Leads from our 48 V amplifiers must be kept off the cabinet's metal flanges. Your part stands on either side wall of a 290 long heat sink; one design should fit both. The datum is the middle of the wall's screw line: x along it, y forward. The M4 threads are at x ±40 and ±120. Eight 5 mm power leads cross at y = 67, x = -108, -88, -36, -16, 36, 56, 108 and 128. Signal leads with their plugs cross at y = 55, x = -137, -65, 7 and 79, and are bundled 10 thick at x = -98 and -26. A thermostat on one wall covers x ±16 and reaches y = 12. The flanges begin at y = 73; stay 2 behind. It must insulate, and not feed a fire. Twenty a year.

Flame-retardant polycarbonate insulates and is tough enough for snap-in jaws. A flat 3 mm sheet, cut to outline, needs no mould for twenty a year.

The comb is 290 long, and its front edge at y = 70.5 stays 2.5 behind the flanges. Each power lead presses through a 4 mm neck into a 7 mm hole, so it can be fitted after its ends are made. There it stays at least 3.1 behind the flanges, even when drawn forward against the neck.

The signal leads pass 24 x 10 windows, large enough for their plugs; the one at x = -137 runs out through the comb's end. Pairs of slots take a cable tie round each bundle. A notch 40 wide, reaching y = 13, clears the thermostat. Turned end for end, the same comb serves the other wall.

CAD program (CadQuery, mm):

```python
"""Lead comb. Stands on a wall of the heat sink, and the power leads snap into its front edge. Its x runs up on the right and down on the left; its screws lie on y = 0."""

import cadquery as cq

COIL_LEAD_D = 5
SINK_L = 290
AMP_ROWS = [72 * k for k in (1.5, 0.5, -0.5, -1.5)]
AMP_SIGNAL_AT = (-27, 29)
POWER_Y, SIGNAL_Y, LEAD_PITCH = 26, 38, 20  # the planes of the amplifiers' leads, both behind the case's front flanges
COMB_T, COMB_Y, COMB_SCREW_Y, COMB_SCREW_Z = 3, (22.5, 99), 93, (-120, -40, 40, 120)  # holds them there
COMB_HOLE_D, COMB_NECK, COMB_WINDOW, COMB_NOTCH = 7, 4, (24, 10), (40, 38)  # for a power lead, for two signal leads and their plugs, for the thermostat
TIE_SLOT_L = 5
COMB_BUNDLE = 10
CLEARANCE = {3: 3.4, 4: 4.5, 5: 5.5, 6: 6.6, 8: 9, 10: 11}


def row(count, pitch):
    """Offsets evenly spaced about zero."""
    return [(k - (count - 1) / 2) * pitch for k in range(count)]


COMB_TIE_Z = [z - LEAD_PITCH / 2 for z in AMP_ROWS[:2]]

front, back, power, signal = [COMB_SCREW_Y - y for y in (*COMB_Y, POWER_Y, SIGNAL_Y)]

plate = (
    cq.Workplane("XY", origin=(0, back, 0))
    .box(SINK_L, front - back, COMB_T, centered=(True, False, False))
    .edges("|Z")
    .fillet(COMB_T)
)
notch = (
    cq.Workplane("XY", origin=(0, back, 0))
    .box(*COMB_NOTCH, COMB_T, centered=(True, True, False))
    .edges("|Z")
    .fillet(COMB_T)
)

hole_y = power - (COMB_HOLE_D - COIL_LEAD_D) / 2
lead_x = [z + step for z in AMP_ROWS for step in (0, LEAD_PITCH)]
holes = cq.Workplane("XY").pushPoints([(x, hole_y) for x in lead_x]).circle(COMB_HOLE_D / 2).extrude(COMB_T)
necks = (
    cq.Workplane("XY")
    .pushPoints([(x, hole_y + COMB_HOLE_D / 2) for x in lead_x])
    .rect(COMB_NECK, COMB_HOLE_D)
    .extrude(COMB_T)
)

windows = (
    cq.Workplane("XY")
    .pushPoints([(-z - AMP_SIGNAL_AT[1], signal) for z in AMP_ROWS])
    .slot2D(*COMB_WINDOW)
    .extrude(COMB_T)
)

tie_sketch = (
    cq.Sketch()
    .push([(-z, signal + v) for z in COMB_TIE_Z for v in row(2, COMB_BUNDLE + COMB_T)])
    .rect(TIE_SLOT_L, COMB_T)
    .reset()
    .vertices()
    .fillet(0.5)
    .reset()
)
tie_slots = cq.Workplane("XY").placeSketch(tie_sketch).extrude(COMB_T)

screws = (
    cq.Workplane("XY")
    .pushPoints([(z, 0) for z in COMB_SCREW_Z])
    .circle(CLEARANCE[4] / 2)
    .extrude(COMB_T)
)

result = plate.cut(notch).cut(holes).cut(necks).cut(windows).cut(tie_slots).cut(screws)
```
